Inside a guitar pedal, the circuit board hangs from its controls above a bare metal lid. I need something between the two that damps the board when the pedal is stamped on, and keeps the soldered joints of potentiometers and lamp off the metal.

Datum: the lid's inner floor, at the pedal's centre. The board's underside is 8.5 mm up, and soldered pins stand 1.4 mm below it. These joints lie between x -41.9 and -9.4 mm, and within 22.8 mm either side of the centre line. None lies near the corners of that area. Connectors hang from the board from x 9 mm onwards and must stay free. The flat of the lid's floor is 48.2 mm wide.

It comes away with the lid at every repair and must go back without adjusting. It stays dry. 10,000 a year.

Soft open-cell foam suits both jobs: it insulates, and it gives way round the pins instead of pushing on them. I use 10 mm sheet in the 8.5 mm gap, so closing the lid squeezes it by 1.5 mm. That keeps it in contact with the board without a hard load on the joints.

The joints spread 45.6 mm across the pedal, so the pad is 46 mm wide. It is 46 mm long too, from x -42 to 4 mm, which covers all these joints and stops 5 mm short of the connectors. Across the lid it leaves 1.1 mm of flat floor at each side.

A self-adhesive back holds it to the lid, so it lifts away with it and returns to the same place. A steel-rule die cuts it from the sheet in one stroke. The corners have a 3 mm radius, so they are less likely to peel.

CAD program (CadQuery, mm):

```python
"""Foam pad, drawn unsqueezed. The origin is the centre of its glued face, which lies on the lid's floor at x -19 mm from the pedal's centre."""

import cadquery as cq

FOAM = (46, 46)
FOAM_R = 3
FOAM_T = 10

result = (
    cq.Workplane("XY")
    .rect(*FOAM)
    .extrude(FOAM_T)
    .edges("|Z")
    .fillet(FOAM_R)
)
```
